The electrics of a wafer aligner sit in a sheet-metal box at its rear. One upright in the right rear corner ties the box together; 300 are needed a year.

Distances in mm from the inside corner where base, side panel and back panel meet:
- Base: 4.5 hole for a screw from below, 11 in from the side and 5 forward of the back.
- Lid: underside 144.5 up, with a 3.4 hole straight above the base's.
- Side panel: 3.4 holes 5 forward of the back, 9 and 136 up.
- Back panel: 3.4 holes 4.5 in from the side, 15 and 131 up. A 4.5 hole for the earth screw lies above the lower one, 90 up.
- Circuit boards begin 21.5 in from the side.
- It bears only the panels, the boards and the push of plugs, in clean room air at 5 to 40 °C.

Four sheets and plates meet in this corner, so a plain rectangular bar gives each of them a flat face. I saw it from 16 x 10 mm drawn 6061-T6, face the ends to 144.5 mm, tap it and anodise it, with the foot and the earth screw's thread masked so that they conduct.

The holes decide the 16 mm width. Foot and lid threads lie 11 mm in from the side, and the back panel's threads 4.5 mm, so they pass each other. The bar ends 5 mm beyond the foot's axis, which leaves 3 mm of metal beside its M4 thread and 5.5 mm of air to the boards.

The side panel's M3 threads are only 5.5 mm deep, with the tap drill at 7. The lower one so ends 4 mm from the foot's axis, 2 mm clear of the M4 thread. The back panel's M3 threads and the M4 for the earth screw run right through the 10 mm, so they have no blind depth to control.

CAD program (OpenSCAD, mm):

```openscad
// Right rear post. The origin is on the foot screw's axis, on top of the base; x points to the side panel,
// y to the back panel and z up. The inside corner of base, side and back panel lies at (11, 5, 0).
// BOX_TOP and the screws' Z values count from the base's underside, BASE_T lower; HALF_W and the X values from the machine's middle.

$fn = 96;
eps = 0.01;

THREAD_DEPTH = 8.5;  // M4
HALF_W = 112;
BASE_T = 10;
BOX_TOP = 156;
SHEET = 1.5;
INNER_W = HALF_W - SHEET;
BAR = 10;
REAR_BAR_W = 16;
REAR_POST_X = 99.5;
REAR_POST_THREAD = 5.5;
BOX_SIDE_SCREW_Z = [19, 146];
BACK_SCREW_X = 106;
BACK_SCREW_Z = [25, 141];
EARTH_Z = 100;

out = INNER_W - REAR_POST_X;
height = BOX_TOP - SHEET - BASE_T;
back_x = BACK_SCREW_X - REAR_POST_X;

function pitch(m) = lookup(m, [[2, 0.4], [2.5, 0.45], [3, 0.5], [4, 0.7], [5, 0.8]]);

// A hole from the origin down along -z.
module drill(d, depth) {
    translate([0, 0, -depth])
        cylinder(d = d, h = depth + eps);
}

// A blind thread, with the tap drill three pitches deeper.
module tap(m, depth) {
    drill(m, depth);
    drill(m - pitch(m), depth + 3 * pitch(m));
}

difference() {
    translate([out - REAR_BAR_W, -BAR / 2, 0])
        cube([REAR_BAR_W, BAR, height]);

    // Threads in the ends
    rotate([180, 0, 0])
        tap(4, THREAD_DEPTH);
    translate([0, 0, height])
        tap(3, REAR_POST_THREAD);

    // Threads for the side screws
    for (z = BOX_SIDE_SCREW_Z)
        translate([out, 0, z - BASE_T])
            rotate([0, 90, 0])
                tap(3, REAR_POST_THREAD);

    // Through holes for the back screws
    for (z = BACK_SCREW_Z)
        translate([back_x, BAR / 2, z - BASE_T])
            rotate([-90, 0, 0])
                drill(3, BAR + eps);

    // Through hole for the earth screw
    translate([back_x, BAR / 2, EARTH_Z - BASE_T])
        rotate([-90, 0, 0])
            drill(4, BAR + eps);
}
```
